One seal is needed round the fixed stopper of a vane air actuator, to keep 1.0 MPa from passing between its two chambers in either direction.

Radii are from the shaft axis, heights from the chamber's middle. The seal lies in a groove 1.7 mm wide whose bottom is at radius 7.3 on the inside, 16.2 on the outside, and ±13.2 at the ends. It seals against a hub of radius 6, which turns at up to 2,250°/s, a bore of radius 17.5, and floors at ±14.5. The corner between bore and floor is R1; the one between hub and floor is square.

A 4 mm pin crosses both ends at radius 12.1. There the groove passes it on one side, as a half ring out to 3.7 from the pin's axis.

The air is dry, 5 to 60 °C. Yearly need: 2,000.

An O-ring cord would leave the square nook between hub and floor open, so I mould a rectangular frame in nitrile with corners of its own. It stretches over the stopper into the groove.

The section is 1.1 wide and 1.6 deep where the room is 1.3. That squeezes it 0.3, or 19%. It fills 1.1 × 1.6 / (1.7 × 1.3) = 80% of the space, so the rubber has somewhere to go.

The outer corners are R1.3, to follow the bore's R1 with the same squeeze. The inner ones are only R0.5: enough to lead the hub in, and still overfilling the nook.

At each end the strip bends round the pin in a half ring 1.1 wide that lies against the pin. The long sides stay straight.

The mould parts along one side face of the frame, so no flash stands on a sealing face.

The model, in FreeCAD:

```python
"""Stopper seal."""

import math

import FreeCAD as App
import Part
from FreeCAD import Vector

BORE_D = 35
CHAMBER_L = 29
BORE_CORNER_R = 1
HUB_D = 12
RUBBER_DEPTH = 1.3  # as fitted
SQUEEZE = 0.3
STOPPER_W = 14  # over the flanks
PIN_D = 4  # ISO 8734, hardened; a thinner one bends and overloads the ends of the stopper's hole
PIN_X = 12.1  # from the axis, midway between the bearing's seat and the groove in the stopper's back
SEAL_W = 1.1
SEAL_CORNER_R = 0.5  # leads the hub in, and still overfills the nook between hub and floor
FLOOR = CHAMBER_L / 2


def circles(shape, radius):
    """The shape's circular edges of this radius."""
    return [e for e in shape.Edges
            if isinstance(e.Curve, Part.Circle) and abs(e.Curve.Radius - radius) < 1e-6]


def chamber_size(grow):
    """Inner radius, outer radius and half the length of what the vane sweeps, larger all round by grow."""
    return HUB_D / 2 - grow, BORE_D / 2 + grow, FLOOR + grow


def chamber(grow):
    """The ring that the vane sweeps."""
    inner, outer, end = chamber_size(grow)
    base = Vector(0, 0, -end)
    ring = Part.makeCylinder(outer, 2 * end, base).cut(Part.makeCylinder(inner, 2 * end, base))
    ring = ring.makeFillet(BORE_CORNER_R + grow, circles(ring, outer))
    ring = ring.makeFillet(SEAL_CORNER_R, circles(ring, inner))
    # Half a turn keeps the seams of the round faces away from the seal
    return ring.rotated(Vector(0, 0, 0), Vector(0, 0, 1), 180)


def seal_track(width):
    """The stopper seal's way across a floor: from hub to bore, round one side of the pin."""
    r_in = PIN_D / 2
    r_out = r_in + width
    half = width / 2
    reach = BORE_D / 4
    x_out = math.sqrt(r_out**2 - half**2)  # where the half ring meets the straight strip

    def at(x, y):
        return Vector(PIN_X + x, y, 0)

    edges = [
        Part.LineSegment(at(-reach, -half), at(-r_in, -half)),
        Part.LineSegment(at(-r_in, -half), at(-r_in, 0)),
        Part.Arc(at(-r_in, 0), at(0, r_in), at(r_in, 0)),
        Part.LineSegment(at(r_in, 0), at(r_in, -half)),
        Part.LineSegment(at(r_in, -half), at(reach, -half)),
        Part.LineSegment(at(reach, -half), at(reach, half)),
        Part.LineSegment(at(reach, half), at(x_out, half)),
        Part.Arc(at(x_out, half), at(0, r_out), at(-x_out, half)),
        Part.LineSegment(at(-x_out, half), at(-reach, half)),
        Part.LineSegment(at(-reach, half), at(-reach, -half)),
    ]
    return Part.Face(Part.Wire([e.toShape() for e in edges]))


track, room = seal_track(SEAL_W), chamber(SQUEEZE)
seal = track.translated(Vector(0, 0, -CHAMBER_L)).extrude(Vector(0, 0, 2 * CHAMBER_L))
seal = seal.common(room)

# The frame's window lies on the bottom of the stopper's groove
# The half rings stand at the ends only
inner, outer, end = chamber_size(-RUBBER_DEPTH)
window = Part.makeBox(outer - inner, 2 * STOPPER_W, 2 * end, Vector(inner, -STOPPER_W, -end))
seal = seal.cut(window)

result = seal.removeSplitter()
Part.show(result)
```
